A cone rises into this part to lock a robot's tool; the part also lands on a cylinder when the tool is pushed too far. Datum: the face that rests on a 49 mm shim, z = 0, cone rising upward.

- Below: a 27 mm locating bore, free down to z = -4.1. The shim has a 27.4 mm hole and is picked from 0.1 to 1.8 mm thick. It lies in a 51 mm recess, 1 mm deep, which this part enters too when the shim is thinner than that.
- Above: three legs stand at z = 2.5 between 33 and 43.5 mm diameters, and must be centred from their 33 mm inside. M3 screws pass through on a 38.2 mm circle at 60°, 180°, 300°.
- Cylinder end at z = 6, a ring of 23.6 to 33 mm. Gap to it: 0.5 mm. Push up to 2,646 N.
- Locked cone: 10° a side, 15.53 mm across at z = 3.5, 15 mm at z = 5. It drops 5.5 mm to release, and must then have 3.9 mm of side room, as must its 6.97 mm rod.
- 500 a year.

Centring comes first: the spigot, the funnel, the taper and the boss must share an axis. I turn them in one chucking from 6061-T6, the boss with a grooving tool behind the flange before parting off, and hard anodise the part because a steel cone slides on it at every cycle.

- The spigot is 26.96 mm and 3.5 mm long, with 0.04 mm of play in its bore.
- A 90° funnel opens to 24 mm at the bottom. Around the released 15.53 mm cone that leaves 4.2 mm.
- The taper ends in a 15 mm throat, which gives the rod 4 mm of room.
- The 50.5 mm flange is 2.5 mm thick and is clamped between legs and shim, so it needs no screws of its own, only three 3.4 mm holes.
- A boss of 32.96 mm, 3 mm high, centres the legs. Its top at z = 5.5 is also the push stop, 0.5 mm from the cylinder.

The model, in FreeCAD:

```python
"""Lock seat. z = 0 lies on the setting shim."""

import math
import FreeCAD as App
import Part
from FreeCAD import Vector

PLATE_T = 7
EDGE, LEAD = 0.3, 0.5  # broken edges and lead-ins
FIT = 0.04
M3_CLEAR = 3.4
TAPER, TAPER_L = 10, 1.5
FLARE = 2 * TAPER_L * math.tan(math.radians(TAPER))
LEG_BORE = 33
LEG_PCD = 38.2
FIRST_LEG = 60  # angle of the first leg and its screw hole, from +X
SEAT_D, SEAT_T, SEAT_BOSS = 50.5, 2.5, 3
SETTING_T = 1.5
RECESS_DEPTH = 1
SPIGOT_D, SPIGOT_L = 27, 3.5
THROAT_D, THROAT_L = 15, 0.5  # leaves the rod's tail 4 of room
MOUTH_D = 24  # of the 90 degree funnel, which leaves the released cone 4.2 of room
CONE_D = THROAT_D + FLARE
Z_SETTING = PLATE_T - RECESS_DEPTH
Z_SEAT = Z_SETTING + SETTING_T
Z_FOOT = Z_SEAT + SEAT_T
Z_BOSS = Z_FOOT + SEAT_BOSS
Z_THROAT = Z_BOSS - THROAT_L
Z_FUNNEL = Z_THROAT - TAPER_L
Z_MOUTH = Z_FUNNEL - (MOUTH_D - CONE_D) / 2


def polar(radius, angle):
    return radius * math.cos(math.radians(angle)), radius * math.sin(math.radians(angle))


def ring_of(pcd, first, count=3):
    """Centres of evenly spaced holes."""
    return [polar(pcd / 2, first + k * 360 / count) for k in range(count)]


def half_section(corners, base=0):
    """Half section of a turned piece from (diameter, z) or (diameter, z, chamfer) corners; the height base becomes z = 0."""
    sharp = [Vector(c[0] / 2, 0, c[1] - base) for c in corners]
    points = []
    for i, c in enumerate(corners):
        if len(c) == 3:
            for neighbour in (sharp[i - 1], sharp[(i + 1) % len(sharp)]):
                points.append(sharp[i] + (neighbour - sharp[i]).normalize() * c[2])
        else:
            points.append(sharp[i])
    return Part.Face(Part.makePolygon(points + [points[0]]))


section = half_section([
    (MOUTH_D, Z_SEAT - SPIGOT_L), (SPIGOT_D - FIT, Z_SEAT - SPIGOT_L, EDGE), (SPIGOT_D - FIT, Z_SEAT), (SEAT_D, Z_SEAT, EDGE),
    (SEAT_D, Z_FOOT, EDGE), (LEG_BORE - FIT, Z_FOOT), (LEG_BORE - FIT, Z_BOSS, LEAD), (THROAT_D, Z_BOSS, EDGE), (THROAT_D, Z_THROAT),
    (CONE_D, Z_FUNNEL), (MOUTH_D, Z_MOUTH)], Z_SEAT)
seat = section.revolve(Vector(0, 0, 0), Vector(0, 0, 1), 360)
for x, y in ring_of(LEG_PCD, FIRST_LEG):
    seat = seat.cut(Part.makeCylinder(M3_CLEAR / 2, SEAT_T + 2, Vector(x, y, -1)))

result = seat
Part.show(result)
```
